This hand lever opens and shuts the gate of a salt spreader. Datum: its pivot. Angles run from the line between pivot and rod, positive in the closing direction.

- Pivot: two nylon shoulder washers on an M6 bolt, with 8.1 mm shoulders and 18 mm flanges. They clamp the lever from both sides and give it its friction.
- Control rod: an 8 mm round end passes through the lever 47 mm from the pivot and turns in it.
- Open position: the lever's edge must rest on a 12 mm round stop, centred 85 mm from the pivot at +4°.
- Hand: a plastic knob, shaped to suit the lever's end and held by a 4 mm spring pin, puts the palm about 136 mm from the pivot at +23°. Allow 100 N there.
- The lever swings 32°.
- Gloves, brine, frost. 20,000 a year.

The hand sits well off the line from pivot to rod, so the lever is a flat piece with an elbow at the rod's hole. The first leg is 47 mm long. The outer arm turns 33.6° toward closing and runs 78 mm. That angle is set by the stop: at the open position the arm's edge, 10 mm from its centreline, just touches the 12 mm sleeve.

The width is 20 mm throughout, enough to back the 18 mm friction washers fully. With 100 N at the knob, the section through the rod's hole carries 9.5 N m, which is about 51 MPa in 3 mm sheet. S355 leaves plenty for that, but only in the lever's plane. Sideways, the 11.8 mm of sheet left beside the hole starts to yield at 6.3 N m, or about 66 N at the knob, so a hard knock from the side can bend the lever.

It is stamped in one hit with no bends. Both running holes are 8.2 mm, and a 4 mm hole 66 mm along the arm takes the knob's pin. Powder coating covers the rest, with masking where a coat would spoil a fit.

The part in CadQuery (millimetres):

```python
"""Lever, in its open position, with the pivot at the origin.

The spreader's y, toward its handle, is drawn along X, and its z, up, along Y.
Angles here run from level, toward the front: the line from pivot to rod lies at -5,
so each angle is 5 degrees less than in the brief.
"""

from math import asin, atan2, cos, degrees, dist, radians, sin
import cadquery as cq

STEM_ANGLE = 42
BAR_Y = 658
BAR_Z = 856
SLOT_R, SLOT_ARC = 85, (-1, 60)
LEVER_T, LEVER_W, CRANK_R, CRANK_ANGLE, ARM_L = 3, 20, 47, -5, 78
STOP_D = 12
KNOB_PIN = 4
KNOB_PIN_AT = 66
PIVOT_HOLE = 8.2


def ahead(point, length, angle):
    """A (y, z) place, so far from point toward the front, rising at angle."""
    return point[0] - length * cos(radians(angle)), point[1] + length * sin(radians(angle))


def on_stem(down, off=0):
    """A (y, z) place, so far down the stem of the spreader's handle from its cross bar, and so far above the stem's axis."""
    return ahead(ahead((BAR_Y, BAR_Z), down, -STEM_ANGLE), off, 90 - STEM_ANGLE)


PIVOT = on_stem(168, 35)
CRANK, STOP = ahead(PIVOT, CRANK_R, CRANK_ANGLE), ahead(PIVOT, SLOT_R, SLOT_ARC[0])
ARM_ANGLE = degrees(atan2(STOP[1] - CRANK[1], CRANK[0] - STOP[0]) + asin((LEVER_W + STOP_D) / 2 / dist(STOP, CRANK)))


def from_pivot(point):
    return point[0] - PIVOT[0], point[1] - PIVOT[1]


crank = from_pivot(CRANK)
arm_end = ahead(crank, ARM_L, ARM_ANGLE)
half_w = LEVER_W / 2
mid_angle = (CRANK_ANGLE + ARM_ANGLE) / 2
# the inner corner, where the upper edges of crank and arm meet
corner = ahead(crank, half_w / cos(radians((ARM_ANGLE - CRANK_ANGLE) / 2)), mid_angle + 90)

lever = (
    cq.Workplane("XY")
    .moveTo(*ahead((0, 0), half_w, CRANK_ANGLE + 90))
    .threePointArc(ahead((0, 0), half_w, CRANK_ANGLE + 180), ahead((0, 0), half_w, CRANK_ANGLE - 90))
    .lineTo(*ahead(crank, half_w, CRANK_ANGLE - 90))
    .threePointArc(ahead(crank, half_w, mid_angle - 90), ahead(crank, half_w, ARM_ANGLE - 90))
    .lineTo(*ahead(arm_end, half_w, ARM_ANGLE - 90))
    .lineTo(*ahead(arm_end, half_w, ARM_ANGLE + 90))
    .lineTo(*corner)
    .close()
    .extrude(LEVER_T)
)

# both corners of the arm's end and the inner corner
lever = (
    lever.edges("|Z")
    .filter(lambda e: e.Center().x < -CRANK_R / 2 and e.Center().y > 0)
    .fillet(3)
)

lever = (
    lever.faces(">Z").workplane(origin=(0, 0, 0))
    .pushPoints([(0, 0), crank])
    .hole(PIVOT_HOLE)
    .faces(">Z").workplane(origin=(0, 0, 0))
    .pushPoints([ahead(crank, KNOB_PIN_AT, ARM_ANGLE)])
    .hole(KNOB_PIN)
)

result = lever
```
